This part joins two drives in a robot's arm: a barrel drive that bends the joint and a twist drive below it. One pattern serves shoulders and elbows, left and right.

Datum: the barrel's axis, x; z up.
- Barrel: 72 mm case from x = -28 to its mounting face at x = 22. Eight M3 threads on a 66 mm circle; a 60 mm bearing ring, proud by 1.5 mm, centres it and must be clamped.
- Twist drive: axis upright at y = 31, flange face at z = -46. Pilot 16 mm; two 4 mm dowels and six M4 on a 27 mm circle.
- A fork encloses the barrel, its cheeks at x = -29 and 28. Its flat crossbar, 52 mm wide and 42 mm from the axis, sweeps from 50° to 220° (from y toward z).
- A 4.5 mm cable runs from the barrel's side into the twist drive's centre.
- Load: 57 N·m about x and about the twist axis, 35 N·m across both.
- Two M3 threads for covers on the outer end.
- 240 a year.

The barrel is held at one end only, so a load across its axis tries to fold the mounting ring over the foot. I mill ring, foot and a gusset between them from one block of 7075-T6; a bolted joint would sit just where the bending is highest.

The ring is 5 mm thick and ends 1 mm short of the fork's cheek. Its 60.04 mm seat narrows to 56 mm and clamps the bearing ring. The foot is 10 mm thick, with the M4 heads sunk 7 mm.

The gusset fills the corner beside the barrel and is hollowed to 73 mm, 0.5 mm clear of the case. It covers two of the foot's screws, so two 7.8 mm holes through it let heads and key pass. The other side stays open for the cable.

A saddle under the barrel stays within 40.5 mm of the axis where the crossbar passes at 42 mm. The cover threads are in the foot's end face.

The part in CadQuery (millimetres):

```python
"""Arm bracket."""

import math
import cadquery as cq

ARM_OFFSET = 31
SLIP = 0.04
LEAD_IN = 0.4
FAR = 700  # beyond any piece

CASE, PLATE, FACE = 72, 5, 6
BEARING_OUTSIDE, PILOT_RISE = 60, 1.5
MOUNT_CIRCLE, OUT_CIRCLE = 66, 27
PILOT, DOWEL = 16, 4
M3_CLEAR, M3_SINK = 3.4, 6.2
M4_CLEAR, M4_SINK = 4.5, 7.8
HUB_FLOOR = 3

FLANGE = 28
RING = FLANGE - FACE
FOOT_Z, FOOT_END, SADDLE_R, GUSSET_X = (-46, -36), ARM_OFFSET + 27, 40.5, 7
FOOT_THICK = FOOT_Z[1] - FOOT_Z[0]
BARREL_R = CASE / 2 + 1.5


def polar(radius, angle, about=(0, 0)):
    a = math.radians(angle)
    return about[0] + radius * math.cos(a), about[1] + radius * math.sin(a)


def belt(workplane, circles):
    """The outline of a belt laid anticlockwise round circles (u, v, radius)."""
    normals = []
    for (u0, v0, r0), (u1, v1, r1) in zip(circles, [*circles[1:], circles[0]]):
        normals.append(math.degrees(math.atan2(v1 - v0, u1 - u0) - math.acos((r0 - r1) / math.hypot(u1 - u0, v1 - v0))))
    for k, (u, v, r) in enumerate(circles):
        sweep = (normals[k] - normals[k - 1]) % 360
        start, middle, end = (polar(r, normals[k - 1] + sweep * f, (u, v)) for f in (0, 0.5, 1))
        workplane = workplane.lineTo(*start) if k else workplane.moveTo(*start)
        workplane = workplane.threePointArc(middle, end)
    return workplane.close()


def block(x0, x1, y0, y1, z0, z1):
    return cq.Workplane("XY").box(x1 - x0, y1 - y0, z1 - z0, centered=False).translate((x0, y0, z0))


def bracket_side(x0, x1):
    side = cq.Workplane("YZ", origin=(x0, 0, 0))
    return belt(side, [(0, 0, BARREL_R), (15, FOOT_Z[0] + 1, 1), (52, FOOT_Z[0] + 1, 1)]).extrude(x1 - x0)


def foot(z0, z1):
    return (
        cq.Workplane("XY", origin=(0, 0, z0))
        .polyline([(10, 6), (10, 17.5), (RING, 17.5), (RING, FOOT_END), (-21, FOOT_END), (-24, 52), (-24, 14), (-10, 6)])
        .close()
        .extrude(z1 - z0)
        .edges(cq.selectors.NearestToPointSelector((10, 17.5, (z0 + z1) / 2)))
        .fillet(3)
    )


def make_arm_bracket():
    """A gusset, hollowed to the barrel, carries the ring's bending into the foot."""
    gusset = bracket_side(GUSSET_X, RING).intersect(block(0, 50, 17.5, FAR, FOOT_Z[1], -16))
    web = bracket_side(RING - 5, RING).intersect(block(0, 50, 17.5, FAR, FOOT_Z[1], -4))
    step = foot(FOOT_Z[1], -30).intersect(block(GUSSET_X, 50, 0, 18, -50, 0))

    corner = polar(SADDLE_R / math.cos(math.radians(32)), 230)
    saddle = (
        cq.Workplane("YZ", origin=(-10, 0, 0))
        .polyline([polar(CASE / 2, 192), polar(SADDLE_R, 196), corner, (6, -41.7), (6, FOOT_Z[0]), (12, FOOT_Z[0]), (12, -20)])
        .close()
        .extrude(20)
        .edges(cq.selectors.NearestToPointSelector((0, *corner)))
        .fillet(40)
        .edges(cq.selectors.NearestToPointSelector((0, 6, -41.7)))
        .fillet(4)
    )

    barrel = cq.Workplane("YZ", origin=(RING, 0, 0)).circle((CASE + 1) / 2).extrude(-100)
    bracket = (
        bracket_side(RING, RING + PLATE)
        .union(foot(*FOOT_Z))
        .union(gusset)
        .union(web)
        .union(step)
        .union(saddle)
        .cut(barrel)
    )

    # What a plate has where a drive's front is bolted to it; the bearing's outer ring is the pilot.
    seat_r, bore_r = (BEARING_OUTSIDE + SLIP) / 2, (BEARING_OUTSIDE - 4) / 2
    seat = (
        cq.Workplane("XY")
        .polyline([
            (RING, 0), (RING + PLATE, 0), (RING + PLATE, bore_r), (RING + PILOT_RISE, bore_r),
            (RING + PILOT_RISE, seat_r), (RING + LEAD_IN, seat_r), (RING, seat_r + LEAD_IN),
        ])
        .close()
        .revolve(360, (0, 0), (1, 0))
    )
    bracket = (
        bracket.cut(seat)
        .copyWorkplane(cq.Workplane("YZ", origin=(RING + PLATE, 0, 0)))
        .polarArray(MOUNT_CIRCLE / 2, 22.5, 360, 8)
        .cboreHole(M3_CLEAR, M3_SINK, 3, PLATE)
    )

    # What a link has where it lies on a drive's flange: pilot, dowel holes and sunk screws.
    pilot = (
        cq.Workplane("XZ", origin=(0, ARM_OFFSET, FOOT_Z[0]))
        .polyline([(0, 0), (PILOT / 2 + LEAD_IN, 0), (PILOT / 2, LEAD_IN), (PILOT / 2, FOOT_THICK), (0, FOOT_THICK)])
        .close()
        .revolve(360, (0, 0), (0, 1))
    )
    foot_top = cq.Workplane("XY", origin=(0, ARM_OFFSET, FOOT_Z[1]))
    bracket = (
        bracket.cut(pilot)
        .copyWorkplane(foot_top)
        .pushPoints([(-OUT_CIRCLE / 2, 0)])
        .hole(DOWEL + 0.02, FOOT_THICK)
        .copyWorkplane(foot_top)
        .polarArray(OUT_CIRCLE / 2, 30, 360, 6)
        .cboreHole(M4_CLEAR, M4_SINK, FOOT_THICK - HUB_FLOOR, FOOT_THICK)
    )

    # Blind fit under the gusset, with the drill a little deeper.
    r, core = (DOWEL + 0.02) / 2, (DOWEL - 0.2) / 2
    ream = (
        cq.Workplane("XZ", origin=(OUT_CIRCLE / 2, ARM_OFFSET, FOOT_Z[0]))
        .polyline([(0, 0), (r, 0), (r, FOOT_THICK), (core, FOOT_THICK), (core, FOOT_THICK + 1), (0, FOOT_THICK + 1 + 0.6 * core)])
        .close()
        .revolve(360, (0, 0), (0, 1))
    )
    bracket = (
        bracket.cut(ream)
        .copyWorkplane(cq.Workplane("XY", origin=(0, ARM_OFFSET, 0)))
        .pushPoints([polar(OUT_CIRCLE / 2, angle) for angle in (30, -30)])
        .hole(M4_SINK, -FOOT_Z[1])
    )

    # Blind threads, with the tap drill three pitches deeper.
    size, pitch, depth = 3, 0.5, 7
    core, floor = (size - pitch) / 2, depth + 3 * pitch
    for x in (9, -9):
        tap = (
            cq.Workplane("XY", origin=(x, FOOT_END, sum(FOOT_Z) / 2))
            .polyline([(0, 0), (0, -floor - 0.6 * core), (core, -floor), (core, -depth), (size / 2, -depth), (size / 2, 0)])
            .close()
            .revolve(360, (0, 0), (0, 1))
        )
        bracket = bracket.cut(tap)
    return bracket


result = make_arm_bracket()
```
